A three-pole breaker is built and calibrated on a bench, then bolted under oil onto a transformer's rack. This is the base that holds it together. x and y are in the breaker's own frame.

- Five M8 posts, 20 mm high, stand on the rack at (-25, -46), (-60, 7), (75, 103), (-60, 246) and (128, 246).
- An insulating liner covers x = -85 to 155, y = 35 to 226. M5 screws pass through it at x = -55 and 93, y = 46 and 218.
- Frame feet: M5 at x = -32 and 68, y = -16, 16 and 242.
- Latch-spring bracket: M5 at (149, 5.3). Spring rivet, 6 mm: (24, 46). Pressed M4 earth stud: (148, -22).
- The handle's rod works in the plane y = -46, with up to 100 × 68 / 26 = 262 N.
- The latch holds by 1.5 mm, so the base must stay stiff.
- Tank wall: radius 272.5 mm about (18, 170).
- 1,000 a year.

A setting made on the bench must survive being bolted onto the rack. The latch holds by only 1.5 mm, so I want a stiff base, but not a heavy plate. It is 3 mm S355 sheet, laser-cut, with two edges flanged down, then zinc plated.

The flanges are 18 mm deep overall. They raise the section's second moment from about 570 mm⁴ for flat sheet to some 8,800 mm⁴, about 15 times. They hang 15 mm below the sheet's underside, which leaves 5 mm above the rack on 20 mm posts. The same space takes the nuts under the base.

The top is 253 × 292 mm and carries liner and frame feet on one flat face. At the handle's side a tab, 28 mm wide, reaches out to the post at y = -46. That post stands in the plane of the rod, so the 262 N doesn't act on an unsupported edge.

The post holes are 9 mm, for welded posts that stand slightly off. The screw holes are 5.5 mm.

The model, in FreeCAD:

```python
"""Breaker base."""

import FreeCAD as App
import Part
from FreeCAD import Vector

CLEARANCE = {3: 3.4, 4: 4.5, 5: 5.5, 6: 6.6, 8: 9}  # ISO 273 medium, by the screw's size
BASE_T = 3
BASE_RIM = 18
BASE_X, BASE_Y = (-92, 161), (-35, 257)
POSTS = [(-25, -46), (-60, 7), (75, 103), (-60, 246), (128, 246)]
SLAB_SCREWS = [(x, y) for x in (-55, 93) for y in (46, 218)]
SIDE_GAP = 26
SIDE_T = 3
SIDE_FOOT = 20
END_PLATE_Y = 229
SIDE_SCREW_XS = (-32, 68)
ROLLER_T = 5
CRADLE_T = 4
PLAY = 0.1
SEAT_SCREW_X = 149
PEG_D = 6
SIGNAL = (50, 37)
SIGNAL_Y = 46
SIGNAL_SEAT = (-26, -9)
EARTH_STUD = (148, -22)
EARTH_STUD_D = 4
SIDE_OUT = SIDE_GAP + SIDE_T
SIDE_SCREW_Y = SIDE_FOOT - 7
SIDE_SCREWS = [(x, y) for y in (SIDE_OUT - SIDE_SCREW_Y, END_PLATE_Y + SIDE_SCREW_Y, SIDE_SCREW_Y - SIDE_OUT) for x in SIDE_SCREW_XS]
SPRING_PEG = (SIGNAL[0] + SIGNAL_SEAT[0], SIGNAL_Y)


def rounded_block(inset, radius):
    """A block as long as the base, inset at its sides and top, with its long top edges rounded."""
    block = Part.makeBox(
        BASE_X[1] - BASE_X[0] - 2 * inset,
        BASE_Y[1] - BASE_Y[0],
        BASE_RIM - inset,
        Vector(BASE_X[0] + inset, BASE_Y[0], -BASE_RIM),
    )
    edges = [e for e in block.Edges if abs(e.CenterOfMass.z + inset) < 0.01 and e.BoundBox.XLength < 0.01]
    return block.makeFillet(radius, edges)


def holes(spots, radius):
    """Cutters through the sheet at each (x, y)."""
    return [Part.makeCylinder(radius, BASE_T + 2, Vector(x, y, -BASE_T - 1)) for x, y in spots]


WASHER = {4: (9, 4.3, 0.8), 5: (10, 5.3, 1), 8: (16, 8.4, 1.6), 10: (20, 10.5, 2), 12: (24, 13, 2.5)}
ROLLER_Y = CRADLE_T / 2 + WASHER[4][2] + ROLLER_T / 2

# Bent sheet, one thickness of radius inside the bends
base = rounded_block(0, 2 * BASE_T).cut(rounded_block(BASE_T, BASE_T))

# A tab for the post that takes the handle's push
x, y = POSTS[0]
tab = Part.makeBox(28, BASE_Y[0] - (y - 12), BASE_T, Vector(x - 14, y - 12, -BASE_T))
corners = [e for e in tab.Edges if e.BoundBox.ZLength > BASE_T / 2 and abs(e.CenterOfMass.y - (y - 12)) < 0.01]
tab = tab.makeFillet(6, corners)
base = base.fuse(tab).removeSplitter()

cutters = holes(POSTS, CLEARANCE[8] / 2)
cutters += holes([*SLAB_SCREWS, *SIDE_SCREWS, (SEAT_SCREW_X, ROLLER_Y)], CLEARANCE[5] / 2)
cutters += holes([SPRING_PEG], PEG_D / 2 + PLAY)
cutters += holes([EARTH_STUD], EARTH_STUD_D / 2)

result = base.cut(cutters)
Part.show(result)
```
